A robot's hand nods about a short cross axle in its wrist. The axle sits fast in a 12 mm reamed hole through the middle of a 20 mm steel post. On each side, 26.9 mm from the post's centre, begins the inner ring of a 10 × 19 × 5 mm ball bearing, which carries a rope pulley. Flat side plates close the wrist 36 mm from the centre on both sides. Ropes and the hand's side load put up to 460 N on each bearing. The air is dry and the parts are not sealed; four axles are needed each year.

The weakest place is where the axle leaves the post. The bearing's middle is 29.4 mm out and the post's edge 10 mm, so the bending moment is 460 × 19.4 = 8.9 Nm. On a 12 mm diameter that gives 53 MPa, comfortable for stainless 303, which also stays bright without a coating in an open wrist.

The axle is turned from both ends. The middle measures 12.03 mm, a press fit in the post, and needs no pin or screw. It runs out to 26.9 mm each side and steps down to 10 mm there. The 1 mm shoulder locates the bearing and touches only its inner ring. Each journal is 5 mm long, just the bearing's width, so the axle ends 4 mm inside the side plates.

The part in CadQuery (millimetres):

```python
"""Wrist axle."""

import cadquery as cq

PRESS = 0.02
BEARINGS = {"MR63": (3, 6, 2.5), "F3-8M": (3, 8, 3.5), "F4-9M": (4, 9, 4), "686": (6, 13, 5), "688": (8, 16, 5), "6800": (10, 19, 5), "6901": (12, 24, 6), "6805": (25, 37, 7),
            "6806": (30, 42, 7), "6808": (40, 52, 7), "6810": (50, 65, 7), "6812": (60, 78, 10), "6814": (70, 90, 10), "6820": (100, 125, 13)}
AXLE_D = 12
AXLE_SEAT = 26.9

AXLE_END = AXLE_SEAT + BEARINGS["6800"][2]

journals = cq.Workplane("XY").cylinder(2 * AXLE_END, BEARINGS["6800"][0] / 2).edges("%CIRCLE").chamfer(0.3)
body = cq.Workplane("XY").cylinder(2 * AXLE_SEAT, (AXLE_D + 1.5 * PRESS) / 2).edges("%CIRCLE").chamfer(0.2)

result = body.union(journals)
```
